- Keeps two phases apart in the end winding of a motor, where coils cross beyond the stator stack.
- Datum: the stack's end face and the motor's axis.
- Outer neighbour: a coil head whose inner face is an arc of radius 79, from 5 to 19 off the stack. Its two sides stand 22.5° either side of the middle, each 8.5 wide.
- Inner neighbours: the sides of two other coils, 7.5° either side of the middle, reaching out to radius 78.15. The slot liners round them stand 4 out of the stack and reach out to radius 78.51.
- A flat insulating ring later lies across the head at 19. It has a notch for the two inner sides, 34 wide, with a straight outer edge 78 from the axis and corners of radius 2.
- Up to 750 V between phases; 150 °C; fixed by resin.
- 36,000 a year, laid in by hand.

The gap between the phases is 79 - 78.15 = 0.85, so film is the only sensible barrier. I use the 0.35 polyester laminate of class 155, cut as a strip on a steel rule. Beside the slot liners the room is only 79 - 78.51 = 0.49, which the strip passes with 0.14 to spare.

The strip is curved hot to an outer radius of 79. It then lies against the coil head by itself while the next coils are wound, and needs no tape.

It covers 37°. The coil's own sides leave about 38.8° free between them, so the strip fills the opening and still drops in by hand. Its height is 18, from 1 off the stack to 19. There it ends level with the head, and the flat ring closes over its edge, except at the two corners of the ring's notch. These reach out to radius 79.47 and leave about 4 of the edge open at each. The film still stands between the phases there, but the resin must fill the way over its edge. Starting below the head's lower face at 5 makes the path round that edge longer.

The part in build123d (millimetres):

```python
"""Phase separator. It lies inside a short coil's head, where the sides of the two other phases pass.

z = 0 is its lower edge, 1 off the stack's end face; z points away from the stack.
"""

from build123d import *

LINER_T = 0.35
COIL_MIDDLE = 79
SEPARATOR_ARC, SEPARATOR_H = 37, 18  # film inside each short coil's head


def section(*points, radii=None):
    """Half of a round piece's section, as (radius, z); radii rounds the corners of those numbers."""
    with BuildSketch(Plane.XZ) as half:
        Polygon(*points, align=None)
        for corner, radius in (radii or {}).items():
            fillet(half.vertices().sort_by_distance(points[corner])[0], radius)
    return half.sketch


def ring(inner, outer, low, high):
    return section((inner, low), (outer, low), (outer, high), (inner, high))


with BuildPart() as separator:
    revolve(Rot(0, 0, -SEPARATOR_ARC / 2) * ring(COIL_MIDDLE - LINER_T, COIL_MIDDLE, 0, SEPARATOR_H), Axis.Z, SEPARATOR_ARC)

result = separator.part
```
